- Holds the upper ends of a hoist's two guide rods and its lead screw, on top of a 12 mm steel deck.
- Datum: the rope's axis, x to the right, y to the rear.
- Rods: 35 mm, at (-219, 54) and (-44, -77). They are pushed in from above and must be held.
- Screw: at (-143.4, 55), hung from a 52 x 20.6 mm ball bearing. The deck has a 46 mm hole below.
- Belt idler: an M8 screw at (-68, 5). Cover posts, M6: (-204, 80), (-130, -45), (-28, -56).
- Room: x from -255 to 0.
- Loads: 13.5 kN down on the bearing; about 12 kN sideways at a rod.
- The screw must run parallel to the rods. Mass counts.
- 20 a year, indoors.

Parallel axes matter most here, so rod sockets, bearing seat and dowel holes are bored in one set-up from a single plate. 6061-T6 keeps a 36 mm thick block light.

The bearing's seat is 20.6 mm deep and leaves a 15.4 mm floor with a 46 mm hole. Its ledge takes 13,500 / 462 mm² = 29 MPa, and the deck backs it from below. A rod's socket sees 12,000 / (35 x 36) = 9.5 MPa.

The sockets go right through, so the rods can be dropped in from above. An M10 bolt from the front presses each rod against its socket, with 15.5 mm of metal for the thread.

The outline follows the bores, from x = -250 to -14, and leaves out the unused corners. Four M8 screws hold the block to the deck and two 6 mm dowels place it. The top is tapped for a bearing retainer, idler and cover posts.

The model, in CadQuery:

```python
"""Head block."""

import math
import cadquery as cq

LEAD_IN = 0.5
PITCH = {3: 0.5, 4: 0.7, 5: 0.8, 6: 1, 8: 1.25, 10: 1.5, 12: 1.75, 16: 2, 20: 2.5}
TAP_DRILL = {3: 2.5, 4: 3.3, 5: 4.2, 6: 5, 8: 6.8, 10: 8.5, 12: 10.2, 16: 14, 20: 17.5}
CLEAR = {3: 3.4, 4: 4.5, 5: 5.5, 6: 6.6, 8: 9, 10: 11, 12: 13.5, 16: 17.5}
SEAT = 52
BEARING_W = 20.6
OUTER_SHOULDER = 46
DRUM_X = 125
BELT_CENTRES, SCREW_Y = 274, 55
SCREW = (DRUM_X - math.sqrt(BELT_CENTRES**2 - SCREW_Y**2), SCREW_Y)
ROD_D, ROD_LEFT, ROD_RIGHT, ROD_WALL = 35, (-219, 54), (-44, -77), 15.5
RODS = (ROD_LEFT, ROD_RIGHT)
BLOCK_T = 36
DOWEL_D = 6
BLOCK_OUTLINE = [(-250, 21), (-195, 21), (-110, -110), (-14, -110), (-14, -45), (-100, 98), (-250, 98)]
BLOCK_SCREWS, BLOCK_DOWELS = [(-235, 83), (-170, 8), (-92, -88), (-48, -28)], [(-190, 32), (-86, -40)]
RETAINER_BOLTS = 68
IDLER_ALONG, IDLER_OUT, IDLER_THROW = 195, 35, 5  # from the drum's axis; the throw takes the belt's way from 797 to 803
HOOD_POSTS = [(-204, 80), (-130, -45), (-28, -56)]


def polar(r, angle, centre=(0, 0)):
    return centre[0] + r * math.cos(math.radians(angle)), centre[1] + r * math.sin(math.radians(angle))


def bolt_circle(d, count, start=45, centre=(0, 0)):
    return [polar(d / 2, start + 360 * k / count, centre) for k in range(count)]


def tapped(m, depth):
    """A blind thread, drilled three pitches deeper."""
    core, deep = TAP_DRILL[m], depth + 3 * PITCH[m]
    profile = [
        (0, 0),
        (m / 2, 0),
        (m / 2, -depth),
        (core / 2, -depth),
        (core / 2, -deep),
        (0, -deep - 0.3 * core),
    ]
    return cq.Workplane("XZ").polyline(profile).close().revolve(360, (0, 0, 0), (0, 1, 0))


DRUM = (DRUM_X, 0)
BELT_ANGLE = math.degrees(math.atan2(SCREW[1], SCREW[0] - DRUM_X))
IDLER = polar(IDLER_OUT, BELT_ANGLE + 90, polar(IDLER_ALONG, BELT_ANGLE, DRUM))
IDLER_SCREW = (IDLER[0] + IDLER_THROW, IDLER[1])


def rod_block():
    """The outline, dowel holes, rod sockets, and holes for the pinch bolts."""
    piece = (
        cq.Workplane("XY", origin=(0, 0, BLOCK_T))
        .polyline(BLOCK_OUTLINE)
        .close()
        .extrude(-BLOCK_T)
        .edges("|Z")
        .fillet(10)
        .pushPoints(BLOCK_DOWELS)
        .hole(DOWEL_D)
        .pushPoints(RODS)
        .hole(ROD_D)
        .edges("%CIRCLE")
        .filter(lambda e: abs(e.radius() - ROD_D / 2) < 1e-4)
        .chamfer(LEAD_IN)
    )
    for x, y in RODS:
        pinch = cq.Workplane("XZ", origin=(x, y, BLOCK_T / 2)).circle(10 / 2).extrude(ROD_D / 2 + ROD_WALL)
        piece = piece.cut(pinch)
    return piece


block = (
    rod_block()
    .pushPoints([SCREW])
    .cboreHole(OUTER_SHOULDER, SEAT, BEARING_W)
    .faces(">Z")
    .edges("%CIRCLE")
    .filter(lambda e: abs(e.radius() - SEAT / 2) < 1e-4)
    .chamfer(LEAD_IN)
    .pushPoints(BLOCK_SCREWS)
    .hole(CLEAR[8])
)
for m, depth, spots in ((5, 14, bolt_circle(RETAINER_BOLTS, 3, 30, SCREW)), (6, 14, HOOD_POSTS), (8, 26, [IDLER_SCREW])):
    for x, y in spots:
        block = block.cut(tapped(m, depth).translate((x, y, BLOCK_T)))

result = block
```
